A disinfection robot blows mist up a telescoping duct, and this gland seals the sliding joint. It sits on the upper end of a fixed, upright PVC pipe, 56 mm outside and 52 mm inside, and holds a 50 × 2 mm EPDM O-ring against a smooth tube of 50 mm outside diameter that slides 370 mm through it at 24 mm/s. The air is at about 330 Pa, wet with oxidising disinfectant, and condensate must run back down. At assembly a plate with a 68 mm hole is lowered past the gland, and in use a floor comes down to 20 mm above the pipe's end. The robot is built 200 times a year.

PVC stands the disinfectant and can be solvent-cemented to the pipe, so I turn the gland from thick PVC tube. Socket, bore and groove are cut in one chucking, which keeps the seal concentric with the pipe.

The outside is 63 mm, which passes the 68 mm hole with 2.5 mm all round and leaves a 3.4 mm wall at the socket. The socket is 12 mm deep, and the gland stands only 11 mm above the pipe, under the 20 mm limit.

The groove is 53.4 mm across, so the 2 mm ring has 1.7 mm of room and is squeezed by 15 %: enough for 330 Pa, and light to slide. It is 2.65 mm wide and closed on both sides, so the moving tube can't drag the ring out. The bore clears the tube by 0.2 mm a side, and its mouth opens by 1 mm over 3 mm to guide the tube in.

The model, in CadQuery:

```python
"""Duct gland."""

import cadquery as cq

STANDPIPE = (56, 2)
SPRAY_TUBE = (50, 2)
GLAND, GLAND_SOCKET, GLAND_LAND, GLAND_PLAY, SEAL_SEAT = (63, 23), 12, 3, 0.2, (53.4, 2.65)
LEAD_IN = (1, 3)  # on the spray tube's end and in the gland's mouth: across, along


def turned(profile):
    """Revolves (radius, z) corners about z into a piece."""
    return cq.Workplane("XZ").polyline(profile).close().revolve(360, (0, 0), (0, 1))


def gland_bore():
    """From the socket's mouth up: radius, z."""
    socket, bore, top = STANDPIPE[0] / 2 + 0.08, SPRAY_TUBE[0] / 2 + GLAND_PLAY, GLAND[1] - GLAND_SOCKET
    return [(socket + 0.6, -GLAND_SOCKET), (socket, 0.6 - GLAND_SOCKET), (socket, 0), (bore, 0), (bore, top - LEAD_IN[1]), (bore + LEAD_IN[0], top)]


gland = turned(gland_bore() + [(GLAND[0] / 2 - 1, GLAND[1] - GLAND_SOCKET), (GLAND[0] / 2, GLAND[1] - GLAND_SOCKET - 1), (GLAND[0] / 2, -GLAND_SOCKET)])

# the O-ring's groove, with a land on both sides
groove = cq.Workplane("XY", origin=(0, 0, GLAND_LAND)).circle(SEAL_SEAT[0] / 2).extrude(SEAL_SEAT[1])

result = gland.cut(groove)
```
